A gripper's two fingers slide in opposite directions, driven by one pinion between them. One identical toothed bar per finger is needed, 1,500 a year.

The pinion has 24 teeth of module 1, 20° pressure angle, and is 6 mm wide. It lies from 48 to 54 mm above the arm's flange. The finger's foot lies higher, from 54 to 59. Its flat side is 11 mm from the pinion's axis and has two M2.5 threads at height 56.5, placed 28.5 and 39.5 mm behind the finger's gripping face. The foot begins 15 mm behind that face.

The gripping faces move from 0 to 40 mm off the pinion's axis. Each finger is driven with 70 N, briefly 140. There are 9 mm of room outward from the foot's side, and the deck with its screw heads ends at height 46.5.

The pinion and the finger's foot lie at different heights, so the bar is 12 mm high, from 48 to 60, and spans both. Its tooth tips and its plain end lie in one plane, 11 mm from the pinion's axis. That plane bolts straight onto the foot, and the pitch line comes out at 12 mm with no spacer.

Contact wanders from the gripping face to 40 mm in front of it. Twenty gaps cover that and about 10 mm more at each end. The bar is 94 mm long.

With the fingers wide open the pinion meets it 55 mm beyond the foot. The teeth push it away with 70 × tan 20° = 25 N. At the last gap, 49 mm from the contact, 3.75 of the 6 mm remain, so this push bends it with 25 × 49 / 28 = 44 MPa. The 70 N also pull at the pitch line, 3.1 mm off the middle of what remains, which adds 70 × 3.1 / 28 = 8 MPa of bending and 70 / 45 = 2 MPa of tension. That makes 54 MPa, and the bar gives about 0.16 mm at the pinion. The short peak doubles both, which C45 bears.

Straight teeth through the full height can be milled with a form cutter, several bars side by side. Two 2.9 mm holes and blackening finish it.

The model, in build123d:

```python
"""Rack. Its teeth point to -x from the pitch line x = 0; y = 0 is its finger's gripping face, and z = 0 lies 48 mm above the arm's flange."""

import math
from build123d import *

CLEAR = {2: 2.4, 2.5: 2.9, 3: 3.4, 4: 4.5, 5: 5.5, 6: 6.6, 8: 9}


class Drilled(BasePartObject):
    """A hole from each location down."""

    def __init__(self, d, depth):
        super().__init__(Solid.make_cylinder(d / 2, depth, Plane((0, 0, -depth))), mode=Mode.SUBTRACT)


DECK_Z = 40
DECK = (34, 186, 4)
RAIL_START = 13.5
CARRIAGE = (20, 30, 10)
CARRIAGE_Y = RAIL_START + CARRIAGE[1] / 2
FINGER_FOOT = 5
MODULE = 1
PINION_Z = 48
RACK, RACK_FROM, RACK_TEETH, RACK_SCREWS = (6, 94, 12), -51, 20, (CARRIAGE_Y, CARRIAGE_Y + 11)
FINGER_Z = DECK_Z + DECK[2] + CARRIAGE[2]


def rack_gaps():
    return [math.pi * MODULE * k for k in range(4 - RACK_TEETH, 4)]


pitch, lean = math.pi * MODULE, math.tan(math.radians(20))
with BuildPart() as part:
    with BuildSketch():
        with Locations((-MODULE, RACK_FROM)):
            Rectangle(*RACK[:2], align=(Align.MIN, Align.MIN))
        with Locations(*((0, y) for y in rack_gaps())):
            Polygon(*((x, way * (pitch / 4 - x * lean)) for way, depths in ((1, (-1.1, 1.25)), (-1, (1.25, -1.1))) for x in (MODULE * v for v in depths)), align=None, mode=Mode.SUBTRACT)
    extrude(amount=RACK[2])
    with Locations(*(Pos(RACK[0] - MODULE, y, FINGER_Z + FINGER_FOOT / 2 - PINION_Z) * Rot(0, 90, 0) for y in RACK_SCREWS)):
        Drilled(CLEAR[2.5], RACK[0])

result = part.part
```
